This is the upper body shell of a cleaning robot, round two lift-out water tanks. Its foot stands on a ring and is 410 wide and 360 long, with corner radii of 100 in front and 125 behind, held by four M4 screws from above at x = ±182, y = −55 and x = ±178, y = 102 from the ring's middle (y rearward). The ring's own gates leave stubs on its top at x = ±192, y = 0 and x = 0, y = ±167, which need pockets 8 wide and 0.8 deep. The lid rests on its rim, 170 mm higher, and passes on up to 400 N. Its two hinges, at x = ±50, are screwed through the rear wall to a plate inside, 146.5 above the foot. The tanks need an opening of 312 × 238 centred at y = 20. The top of the shell below, 9 to 12 under the foot, has one of 324 × 251 on the same centre. Under it stands a tub, the drip pan, 325 × 256 inside, centred at y = 18, its rim 14 below the foot and notched in front over x = ±75; spilt water must end there, not in the cable ways at x = ±50, y = −150 and along y = 157. Sensors look out on all four sides, the largest through a 90 mm hole on the right. 2,000 a year.

A visible shell with a floor, a lip, bosses and openings on every side is a job for injection moulding. PC-ABS takes knocks, and 3 mm walls make it stiff. The lean is no problem for the walls: 400 N over about 1,370 mm of rim is 0.1 MPa.

With 1° of draft the shell widens upward to 416 × 366 mm at the rim. The floor has an opening of 316 × 243 mm, and a lip round it hangs 20 mm down, so it dips 6 mm into the tub with about 2 mm of air at its tightest; on its way there it passes the opening of the shell below with 1.3 mm all round. Spilt water runs over the lip, and a rib 160 mm long and 6 mm high leads it past the tub's notch. The cable ways have collars standing 6 mm above the floor.

Four slides form the openings in the walls. Bosses 10 mm high on the floor take the brackets of the sensors. The gates lie on the hidden lip.

CAD program (build123d, mm):

```python
"""Upper housing."""

import functools
import math
from build123d import *

UPPER_PLAN = (410, 360, 100, 125, 0)
UPPER_Z = 458
BAND_Z = 628
WALL, THIN, DRAFT = 3, 2.5, 1
LEAN = math.tan(math.radians(DRAFT))
COVE, RIB_COVE = 1.5, 0.7  # inside corners of the mouldings: where two walls meet, and at the roots of ribs and bosses
FLARE = 3  # the upper housing is so much wider a side at its rim
TRIM_FLANGE = 13
WINDOW, WINDOW_Z, PANE = (86, 56, 12), 579, 2
EAR_Y = -134
EAR_Z = 582
EAR_ROOT_D = 56
DOME_Y = 60
DOME_Z = 516
DOME_D = 90
SONAR_Z, SONAR_D, SIDE_SONAR_Y, REAR_SONAR_X = 500, 19, -4, 55  # side and rear sensors, and the power button between the rear two
RELEASE_Y = 35  # the button that opens the brakes, behind the left sensor
HINGE_X = 50
HINGE_Z = 626.5
HINGE_PITCH = 30
HINGE_DROP = 22
HINGE_NECK = 24
HINGE_PLATE_XS = (12, -12)
LID_GRIP, LID_GRIP_Y = (50, 24, 8), -50  # finger notch in the left rim
RIB = 1.8
PILOT, BOSS_D = 2.4, 6.5  # for 2.9 tapping screws


def both(*points):
    """Each point and its mirror image about x = 0."""
    return [(side * x, *rest) for x, *rest in points for side in (1, -1)]


HINGE_SCREWS = both((HINGE_X - HINGE_PITCH / 2, 157), (HINGE_X + HINGE_PITCH / 2, 157))
HINGE_PLATE_HOLES = [*HINGE_PLATE_XS, *[x for x, _ in HINGE_SCREWS]]  # the first two hold the plate while the lid is off
SHELL_SCREWS, SHELL_HOLE = both((182, -55), (178, 102)), 5.2
BRIDGE_SCREWS = [(-90, -122), (0, -122), (90, -122)]
FLOOR_BOSS = 10
DOME_SCREWS = [(-180, -34), (-180, -8)]
TRIM_GATES = [*both((UPPER_PLAN[0] / 2 - TRIM_FLANGE, 0)), *[(0, side * (UPPER_PLAN[1] / 2 - TRIM_FLANGE)) for side in (1, -1)]]
POCKET_D = 8
POCKET = 0.8
RISER_HOLES, RISER_D, RISER_COLLAR = both((50, -150)), 28, 6  # cable ways into the sensor bay; their collars keep spilt water out
REAR_RISER, REAR_RISER_W = both((44, 157)), 14
BAY, BAY_Y, BAY_LIP = (316, 243, 36), 20, 20  # a lip round the bay hangs into the pan, so that all that is spilt on the shelf goes down the drain
PAN_NOTCH = 70
LOW = (Align.CENTER, Align.CENTER, Align.MIN)
CLEAR = {3: 3.4, 4: 4.5, 5: 5.5, 6: 6.6}


def outline(plan, inset=0):
    width, length, front, rear, middle = plan
    with BuildSketch(mode=Mode.PRIVATE) as shape:
        with Locations((0, middle)):
            Rectangle(width - 2 * inset, length - 2 * inset)
        fillet(shape.vertices().group_by(Axis.Y)[0], front - inset)
        fillet(shape.vertices().group_by(Axis.Y)[-1], rear - inset)
    return shape.sketch


def rounded(size, at=(0, 0), inset=0):
    with BuildSketch(mode=Mode.PRIVATE) as shape:
        with Locations(at):
            RectangleRounded(size[0] - 2 * inset, size[1] - 2 * inset, size[2] - inset)
    return shape.sketch


def oblong(a, b, radius):
    with BuildSketch(mode=Mode.PRIVATE) as shape:
        SlotCenterPoint(((a[0] + b[0]) / 2, (a[1] + b[1]) / 2), b, 2 * radius)
    return shape.sketch


def profile(*points):
    """A polygon; a third number rounds that corner."""
    with BuildSketch(mode=Mode.PRIVATE) as shape:
        add(Face(Wire.make_polygon([p[:2] for p in points])))
        for x, y, *radius in points:
            if radius and radius[0]:
                fillet(shape.vertices().sort_by_distance((x, y, 0))[0], radius[0])
    return shape.sketch


def pull(sketch, plane, start, end, mode=Mode.ADD):
    """Extrudes a sketch on a plane between two heights over it."""
    return extrude(plane.offset(start) * sketch, amount=end - start, dir=plane.z_dir, mode=mode)


def cut(sketch, plane, start, end):
    return pull(sketch, plane, start, end, Mode.SUBTRACT)


def tapered(sketch, wide, narrow, draft=DRAFT, mode=Mode.ADD):
    """A drafted extrusion that has the sketch's size at the height wide."""
    face = sketch.face().moved(Pos(0, 0, wide))
    face = face if face.normal_at().Z * (narrow - wide) > 0 else -face
    return extrude(face, amount=abs(narrow - wide), taper=draft, mode=mode)


def rounds(plane, points, d, start, end, mode=Mode.ADD):
    with Locations(*[plane.location * Pos(x, y, start) for x, y in points]):
        Cylinder(d / 2, end - start, align=LOW, mode=mode)


def holes(plane, points, d, start, end):
    rounds(plane, points, d, start, end, Mode.SUBTRACT)


def spun(*points, at=(0, 0), mode=Mode.ADD):
    """Revolves a profile of (radius, height) about an upright axis."""
    return revolve(Pos(*at) * (Plane.XZ * profile(*points)), Axis((*at, 0), (0, 0, 1)), mode=mode)


def bosses(points, d, root, tip, mode=Mode.ADD):
    for at in points:
        spun((0, root), (d / 2 + abs(tip - root) * LEAN, root), (d / 2, tip), (0, tip), at=at, mode=mode)


def level(part, z):
    """Its largest flat face at that height."""
    return part.faces().filter_by(Plane.XY).filter_by_position(Axis.Z, z - 0.01, z + 0.01).sort_by(SortBy.AREA)[-1]


def pilots(points, mouth, floor, mode=Mode.SUBTRACT):
    """Cored holes for tapping screws."""
    for at in points:
        spun((0, mouth), (PILOT / 2 + 0.05, mouth), (PILOT / 2 + 0.05 - abs(floor - mouth) * LEAN * 0.55, floor), (0, floor), at=at, mode=mode)


TOP = Plane.XY
SIDE = Plane.YZ
FRONT = Plane.XZ


def wall_plane(way, z):
    """The outside of the upper housing's flat wall that looks that way, at height z over its floor."""
    reach = abs(way[0]) * UPPER_PLAN[0] / 2 + abs(way[1]) * UPPER_PLAN[1] / 2 + FLARE - (BAND_Z - UPPER_Z - z) * LEAN
    return Plane((way[0] * reach, way[1] * reach, z), x_dir=(-way[1], way[0], 0), z_dir=(*way, -LEAN))


WINDOW_PLANE = wall_plane((0, -1), WINDOW_Z - UPPER_Z)
HINGE_PLANE = wall_plane((0, 1), HINGE_Z - HINGE_DROP - UPPER_Z)


def shelf_holes(start, end):
    """The ways for screws and cables through the floor."""
    cut(oblong(*REAR_RISER, REAR_RISER_W / 2), TOP, start, end)
    holes(TOP, RISER_HOLES, RISER_D, start, end)
    holes(TOP, SHELL_SCREWS, SHELL_HOLE, start, end)


@functools.cache
def upper_body(wall=0):
    with BuildPart() as body:
        tapered(outline(UPPER_PLAN, wall - FLARE), BAND_Z - UPPER_Z, wall)
        fillet(body.edges().group_by(Axis.Z)[0], COVE)
    return body.part


@functools.cache
def upper_openings(way):
    """What the side core that draws that way leaves open in the upper housing."""
    sonar_z, top = SONAR_Z - UPPER_Z, BAND_Z - UPPER_Z
    with BuildPart() as pins:
        if way == "-Y":
            pull(rounded(WINDOW, (0, WINDOW_Z - UPPER_Z), 4), FRONT, 170, 260)
            extrude(WINDOW_PLANE.offset(0.5 - PANE) * rounded(WINDOW, inset=-0.3), amount=80, dir=(0, -1, 0))
        elif way == "+Y":
            rounds(FRONT, [(0, sonar_z), *both((REAR_SONAR_X, sonar_z))], SONAR_D + 0.2, -260, -170)
            rounds(FRONT, [(x, HINGE_PLANE.origin.Z) for x in HINGE_PLATE_HOLES], CLEAR[4], -260, -170)
            for at in both((HINGE_X, top)):
                pull(rounded((HINGE_NECK + 3, 7, 1), at), FRONT, -260, -170)  # the hinges' arms pass over the rim
        else:
            plane = SIDE if way == "+X" else SIDE.offset(-430)
            rounds(plane, [(EAR_Y, EAR_Z - UPPER_Z)], EAR_ROOT_D + 0.4, 150, 280)
            rounds(plane, [(SIDE_SONAR_Y, sonar_z)], SONAR_D + 0.2, 150, 280)
            if way == "-X":
                rounds(plane, [(DOME_Y, DOME_Z - UPPER_Z)], DOME_D + 0.4, 150, 280)
            else:
                pull(rounded(LID_GRIP, (LID_GRIP_Y, top)), plane, 150, 280)
                rounds(plane, [(RELEASE_Y, sonar_z)], SONAR_D + 0.2, 150, 280)
    return pins.part


def bay_funnel(wall, mode):
    tapered(rounded(BAY, (0, BAY_Y), -wall - (BAY_LIP + WALL) * LEAN), WALL, -BAY_LIP, mode=mode)


collar = WALL + RISER_COLLAR
with BuildPart() as housing:
    add(upper_body())
    add(upper_body(WALL), mode=Mode.SUBTRACT)
    bay_funnel(THIN, Mode.ADD)
    fillet(level(housing, 0).inner_wires()[0].edges(), COVE)
    tapered(rounded((2 * PAN_NOTCH + 20, RIB, 0.8), (0, BAY_Y - BAY[1] / 2 - THIN)), WALL, collar)  # it leads water past the pan's notch
    tapered(oblong(*REAR_RISER, REAR_RISER_W / 2 + 2.4), WALL, collar)
    bosses(RISER_HOLES, RISER_D + 4.6, WALL, collar)
    bosses(BRIDGE_SCREWS + DOME_SCREWS, BOSS_D, WALL, WALL + FLOOR_BOSS)
    fillet([edge for root in level(housing, WALL).inner_wires() for edge in root.edges()], RIB_COVE)
    bay_funnel(0, Mode.SUBTRACT)
    shelf_holes(0, WALL)
    tapered(oblong(*REAR_RISER, REAR_RISER_W / 2 + 0.3), collar, 0, mode=Mode.SUBTRACT)
    holes(TOP, TRIM_GATES, POCKET_D, 0, POCKET)
    for way in ("-Y", "+Y", "+X", "-X"):
        add(upper_openings(way), mode=Mode.SUBTRACT)
    for at in RISER_HOLES:
        spun((0, 0), (RISER_D / 2 + 0.1, 0), (RISER_D / 2 + 0.3, collar), (0, collar), at=at, mode=Mode.SUBTRACT)
    pilots(BRIDGE_SCREWS + DOME_SCREWS, WALL + FLOOR_BOSS, WALL)

result = housing.part
```
